One low-profile PCIe card shows its bracket at a server's rear, and this part holds it. It belongs to a riser cage that lifts straight up, so it must drop into a notch in the rear panel.

Axes: x rearwards from the panel's outer face, y from the middle, z from the underside. The notch runs from y -54.7 to 25.6 with its sill at z 19.2, open at the top; the panel is 1 mm thick. The bracket is 79.2 long, 18.42 wide and 0.8 thick, its outer face at x -1, middle at z 29.5, tab underside at y -53.6, tip at y 25.6. Its M3 screw is at x 4.08, z 38.71; the tab's lower edge, at z 23.1, needs a rest.

The cage's plate lies at z 40.6 to 41.6 from y -49 to 20, with 2.5 mm rivet holes at x -6, y 1 and -42, and the cover's underside at z 42.85. Expect 3,000 a year and a card of up to 0.5 kg.

The frame fills the notch in the panel's own plane, with 0.3 mm at the sill and the tip side and 1.1 at the tab side, so it drops in freely. It is 1.0 mm galvanised steel, punched and folded.

A window of 59.5 x 12.1 lets the card's connectors through. A lanced hook with a 0.9 mm pocket holds the bracket's tip, and a flange 12 mm deep carries its tab.

The screw is the awkward point. Its clinched thread needs a 4.2 mm hole that reaches z 40.8, above the underside of the cage's plate. The corner therefore rises beside the plate as a horn to z 42.65, 0.2 below the cover. The hole is drilled after folding, as it lies 1.2 mm from the bend. Its centre is only 3.9 mm from the horn's upper edge, where an M3 clinch standoff asks for about 6. The press tool's nest therefore grips the flange by its upper and lower edges, 23.15 mm apart, while the thread is pressed in; left free, the upper one could bulge into the 0.2 mm under the cover. A half-sheared peg supports the tab's lower edge.

A top flange, 11 deep, turns forwards under the plate, with two 2.5 mm holes for rivets.

The part in CadQuery (millimetres):

```python
"""Low frame. x runs from the rack posts at the server's front: the panel's outer face lies at x = 826."""

import math

import cadquery as cq

HEIGHT = 43.85
T, R = 1.0, 0.8  # chassis sheet and its inside bend radius
RELIEF = 1.5
TOP = HEIGHT - T  # underside of roof and covers
REAR = 826
RIVET_HOLE = 2.5
CLINCH_HOLE = 4.2
CAGE_TOP = 41.6
BLANK_T = 0.8
BLANK_W = 18.42
BLANK_TAB = 12
LOW_L, LOW_SEAT, LOW_Z = 79.2, -53.6, 29.5
BLANK_SCREW_X, BLANK_NOTCH, BLANK_EAR = REAR - T + 5.08, BLANK_W / 2, (-6.4, 11.4)  # the tab's notch lies at the bracket's edge
PORT_H = 12.1
PORT_START = 4
LOW_PORT = 59.5
HOOK, HOOK_H = (4, 6), T + BLANK_T + 0.1
PEG, PEG_AT = (2, 0.6), (REAR + 8, BLANK_EAR[0] - 1.1)  # the bracket's tab stands on a half-sheared peg
LOW_HOOKS = [(LOW_SEAT + LOW_L - 4, LOW_Z - 4.8)]
LOW_FOOT = LOW_Z - 10
LOW_RIVETS = [(820, 1), (820, -42)]
BEND = R + T  # the bend's outside radius


def level(z):
    """Workplane (x, y), facing up."""
    return cq.Workplane("XY", origin=(0, 0, z))


def cross(x):
    """Workplane (y, z), facing the rear."""
    return cq.Workplane("YZ", origin=(x, 0, 0))


def side(y):
    """Workplane (x, z), facing -y."""
    return cq.Workplane("XZ", origin=(0, y, 0))


def flange(plane, length, reach):
    """A bend and its flange. The plane's origin is the outer corner, its x points out of the sheet's edge, its y up the flange."""
    s = math.sqrt(0.5)
    return (
        cq.Workplane(plane)
        .moveTo(-BEND, 0)
        .threePointArc((-BEND + BEND * s, BEND - BEND * s), (0, BEND))
        .lineTo(0, reach)
        .lineTo(-T, reach)
        .lineTo(-T, BEND)
        .threePointArc((-BEND + R * s, BEND - R * s), (-BEND, T))
        .close()
        .extrude(length)
    )


top, end, horn = CAGE_TOP - T, LOW_SEAT + LOW_L - 0.3, TOP - 0.2
fold_start, fold_length = LOW_SEAT + 4 + RELIEF, 66
fold_end = fold_start + fold_length

# Sheet up to the bends, with a relief at each end of the top flange
frame = (
    cross(REAR)
    .polyline([
        (LOW_SEAT + BEND, LOW_FOOT),
        (end, LOW_FOOT),
        (end, top),
        (fold_end + RELIEF, top),
        (fold_end + RELIEF, top - BEND - T),
        (fold_end, top - BEND - T),
        (fold_end, top - BEND),
        (fold_start, top - BEND),
        (fold_start, top - BEND - T),
        (fold_start - RELIEF, top - BEND - T),
        (fold_start - RELIEF, horn),
        (LOW_SEAT + BEND, horn),
    ])
    .close()
    .extrude(-T)
)

# Top flange and the seat for the bracket's tab
top_corner = cq.Plane(origin=(REAR, fold_end, top), xDir=(0, 0, 1), normal=(0, -1, 0))
seat_corner = cq.Plane(origin=(REAR - T, LOW_SEAT, LOW_FOOT), xDir=(0, -1, 0), normal=(0, 0, 1))
frame = frame.union(flange(top_corner, fold_length, 11))
frame = frame.union(flange(seat_corner, horn - LOW_FOOT, BLANK_TAB))

# Rivet holes
frame = frame.cut(level(top).pushPoints(LOW_RIVETS).circle(RIVET_HOLE / 2).extrude(-T))

# Port window
frame = frame.cut(
    cross(REAR)
    .center(LOW_SEAT + PORT_START + LOW_PORT / 2, LOW_Z)
    .rect(LOW_PORT, PORT_H)
    .extrude(-T)
)

# Hook for the bracket's tip: it steps out of the sheet and runs on
width, length = HOOK
run = length - 0.41 * HOOK_H
for y, z in LOW_HOOKS:
    frame = frame.cut(cross(REAR).center(y, z).rect(width, length).extrude(-T))
    hook = (
        cq.Workplane("XZ", origin=(REAR - T / 2, y + width / 2, z - length / 2))
        .polyline([
            (T / 2, 0),
            (T / 2 - HOOK_H, HOOK_H),
            (T / 2 - HOOK_H, run),
            (-T / 2 - HOOK_H, run),
            (-T / 2 - HOOK_H, HOOK_H),
            (-T / 2, 0),
        ])
        .close()
        .extrude(width)
    )
    frame = frame.union(hook)

# Hole for the screw's clinched thread, drilled after folding; the press tool holds the flange's upper edge
frame = frame.cut(
    side(LOW_SEAT)
    .center(BLANK_SCREW_X, LOW_Z + BLANK_NOTCH)
    .circle(CLINCH_HOLE / 2)
    .extrude(-T)
)

# Half-sheared peg
peg_z = LOW_Z + PEG_AT[1]
frame = frame.union(side(LOW_SEAT).center(PEG_AT[0], peg_z).circle(PEG[0] / 2).extrude(PEG[1]))
frame = frame.cut(side(LOW_SEAT + T).center(PEG_AT[0], peg_z).circle(PEG[0] / 2).extrude(PEG[1]))

result = frame
```
